- Lower half of the round housing for a drone's GPS board, on top of a mast in full sun.
- Datum: centre of the joint between the halves; down is negative.
- The upper half is 56 mm across at the joint, with an inner radius of 26.5 mm.
- The board is 46 mm across and 1 mm thick, underside at -2 mm, with parts beneath it. It has 2.6 mm holes on a 19.5 mm radius at 0, 120 and 240 degrees.
- Tapping screws 2.2 x 6.5 mm, heads 4.2 mm across, come from below through the board into the upper half.
- A rubber cable boot with a round 6.8 mm neck leaves at 180 degrees, centred on the joint, and must be squeezed.
- The housing is stuck to a platform by a 26 mm round of tape.
- 1,000 a year, dry weather.

Sun decides the plastic: ASA keeps its strength outdoors where ABS would turn brittle. The shell is moulded with a 1.5 mm wall and parted at its rim.

It is a shallow bowl, 7.5 mm deep, with a 26 mm flat for the tape. Three bosses rise to -2 mm and carry the board, leaving 4 mm for parts over the 26 mm flat; from there the floor rises, and only 2 mm is left at the board's edge. Each boss is bored 4.6 mm wide from below, so the screw head sits inside. Only 1.1 mm remains under the head, which leaves 6.5 - 1.1 - 1 = 4.4 mm of screw for the upper half.

A lip 1 mm high stands inside the joint at 26.1 mm radius. It centres the upper half with 0.3 to 0.4 mm of play and covers the gap.

Half of a 6.4 mm round notch at 180 degrees squeezes the boot's neck by 0.4 mm when the screws close. The lip is cut away there.

The part in FreeCAD (millimetres):

```python
"""Puck bottom."""

import math
import FreeCAD as App
import Part
from FreeCAD import Vector

TAPPING_CLEAR = 2.6
PUCK_D = 56
PUCK_HALF = 7.5
PUCK_FLAT_D = 26
PUCK_WALL = 1.5
GPS_Z = -2
PUCK_SCREW_R = 19.5
PUCK_SCREW_Z = -3.1
BOOT_NOTCH = 6.4
AXIS = Vector(0, 0, 1)


def polar(radius, angle):
    return radius * math.cos(math.radians(angle)), radius * math.sin(math.radians(angle))


def half_section(points):
    """Radius and height, to be revolved about Z."""
    corners = [Vector(r, 0, z) for r, z in points]
    return Part.Face(Part.makePolygon(corners + corners[:1]))


PUCK_SCREWS = [polar(PUCK_SCREW_R, 120 * k) for k in range(3)]
LIP_IN, LIP_OUT, LIP_H = 25.1, 26.1, 1


def puck_half(inset=0):
    """Half a lens: a flat crown and an elliptical shoulder, below z = 0."""
    flat, high = PUCK_FLAT_D / 2, PUCK_HALF - inset
    rim = Vector(PUCK_D / 2 - inset, 0, 0)
    crown = Vector(flat, 0, -high)
    shoulder = Part.Ellipse(rim, crown, Vector(flat, 0, 0)).toShape(0, math.pi / 2)
    rest = Part.makePolygon([crown, Vector(0, 0, -high), Vector(0, 0, 0), rim])
    profile = Part.Face(Part.Wire([shoulder] + rest.Edges))
    return profile.revolve(Vector(0, 0, 0), AXIS, 360)


def boot_notch():
    """A round-bottomed slot through the wall, open at the top through the lip."""
    x, r, top = -PUCK_D / 2 - 4.5, BOOT_NOTCH / 2, 2 * LIP_H
    left, right = Vector(x, -r, 0), Vector(x, r, 0)
    bottom = Part.Arc(left, Vector(x, 0, -r), right).toShape()
    sides = Part.makePolygon([right, Vector(x, r, top), Vector(x, -r, top), left])
    return Part.Face(Part.Wire([bottom] + sides.Edges)).extrude(Vector(9, 0, 0))


# The screw posts are left standing in the hollow, so they end at the outer skin
posts = [Part.makeCone(3.65, 3.5, 4.4, Vector(x, y, GPS_Z - 4.4)) for x, y in PUCK_SCREWS]
hollow = puck_half(PUCK_WALL).cut(posts)
shell = puck_half().cut(hollow)

lip = half_section([
    (LIP_IN - 0.1, -3.2),
    (LIP_OUT + 0.9, -0.8),
    (LIP_OUT + 0.9, 0),
    (LIP_OUT, 0),
    (LIP_OUT - 0.05, LIP_H),
    (LIP_IN + 0.05, LIP_H),
]).revolve(Vector(0, 0, 0), AXIS, 360)
shell = shell.fuse(lip).removeSplitter()

for x, y in PUCK_SCREWS:
    shell = shell.cut(Part.makeCone(2.4, 2.3, PUCK_HALF, Vector(x, y, PUCK_SCREW_Z - PUCK_HALF)))
    shell = shell.cut(Part.makeCylinder(TAPPING_CLEAR / 2, PUCK_HALF, Vector(x, y, PUCK_SCREW_Z - PUCK_HALF / 2)))

shell = shell.cut(boot_notch())

result = shell.removeSplitter()
Part.show(result)
```
